An output plate joins three parallel rods and carries the user's tool. Origin: midway between the guide rods, on the plate's rear face; mm.

- Guide rods at x=±23, z=0: 10 diameter, flats 9 apart over the last 2.5, ends 2 inside the plate. They locate it and must not turn.
- Piston rod at x=0, z=1.4: 7.96 diameter, flats 7 apart, end also 2 inside. It must find its own place, within 0.2 mm, but not turn.
- Each rod has an M5 thread, 11 deep. Guide rod screws get 8 N m, the middle one 4.5 N m.
- Tool: M5 threads at x=±11.5, z=±10, with 7 mm centring sleeves on two of them. The tool face must be flat, with nothing else standing out.
- Tool: 82 N, 50 ahead; static moment 11.2 N m. Piston rod: 700 N either way at stops.
- Housing behind: 67 x 32.
- 5,000 a year.

The guide rods need tight, keyed seats and the piston rod a loose one, since three fixed rods would bind.

Each guide seat has arcs of 10.02 mm that centre the rod and flats 9.3 mm apart that stop it turning. The middle seat is an upright slot, 7.4 mm wide, in which the rod floats until its screw is tight. All three are 2 mm deep and milled in one clamping, so their positions agree.

The screw heads sink into 10 mm bores, 5.3 mm deep, which leaves 2.7 mm of metal under them in a 10 mm plate. At 8 N m a screw pulls about 8 kN, and its head presses on 33 mm² at 240 MPa. Steel C45 takes that with margin. It comes as bright flat bar 30 mm wide, is milled and then zinc plated.

All four tool threads get a 7 mm sleeve seat, 1.6 mm deep, so the sleeves can go on either diagonal.

The part in CadQuery (millimetres):

```python
"""Yoke plate. The origin lies on the rear face, midway between the guide rods."""

import cadquery as cq

M5 = 5
M5_CLEAR = 5.5
EDGE = 0.3
CORNER = 1
GUIDE_PITCH = 46
GUIDE_Z = 16
PISTON_Z = 17.4
MOUNT_PITCH = (23, 20)
YOKE_H = 30
YOKE_T = 10
YOKE_W = 65
ROD_SEAT_DEPTH = 2
GUIDE_SEAT, GUIDE_SEAT_FLATS, GUIDE_SEAT_CORNER = 10.02, 9.3, 1.6  # the arcs centre a guide rod, the flats keep it from turning
ROD_POCKET_W, ROD_POCKET_RUN = 7.4, 4  # a slot in which the piston rod floats, but can't turn, until its screw is tight
HEAD_BORE, HEAD_BORE_DEPTH = 10, 5.3
SLEEVE_D = 7
SLEEVE_SEAT_DEPTH = 1.6
GUIDE_XS = (-GUIDE_PITCH / 2, GUIDE_PITCH / 2)
YOKE_GUIDES = [(x, 0) for x in GUIDE_XS]
YOKE_CENTRE = (0, PISTON_Z - GUIDE_Z)


yoke = cq.Workplane("XZ").rect(YOKE_W, YOKE_H).extrude(-YOKE_T).edges("|Y").chamfer(CORNER)

# Seats of the three rods
guide_flats = cq.Workplane("XZ").pushPoints(YOKE_GUIDES).rect(GUIDE_SEAT_FLATS, YOKE_H).extrude(-ROD_SEAT_DEPTH)
guide_seats = (
    cq.Workplane("XZ")
    .pushPoints(YOKE_GUIDES)
    .circle(GUIDE_SEAT / 2)
    .extrude(-ROD_SEAT_DEPTH)
    .intersect(guide_flats)
    .edges("|Y")
    .fillet(GUIDE_SEAT_CORNER)
)
rod_pocket = (
    cq.Workplane("XZ")
    .center(*YOKE_CENTRE)
    .slot2D(ROD_POCKET_RUN + ROD_POCKET_W, ROD_POCKET_W, 90)
    .extrude(-ROD_SEAT_DEPTH)
)
yoke = yoke.cut(guide_seats).cut(rod_pocket)
mouths = yoke.faces("<Y").val().innerWires()
yoke = yoke.newObject([edge for mouth in mouths for edge in mouth.Edges()]).chamfer(EDGE)
yoke = (
    yoke.faces(">Y")
    .workplane(origin=(0, 0, 0))
    .pushPoints([*YOKE_GUIDES, YOKE_CENTRE])
    .cboreHole(M5_CLEAR, HEAD_BORE, HEAD_BORE_DEPTH)
)

# The tool face: four M5 holes, each with a seat for a centring sleeve
yoke = (
    yoke.faces(">Y")
    .workplane(origin=(0, 0, 0))
    .rarray(*MOUNT_PITCH, 2, 2)
    .cboreHole(M5, SLEEVE_D, SLEEVE_SEAT_DEPTH)
    .faces(">Y")
    .edges(cq.selectors.RadiusNthSelector(0))
    .chamfer(EDGE)
)

result = yoke
```
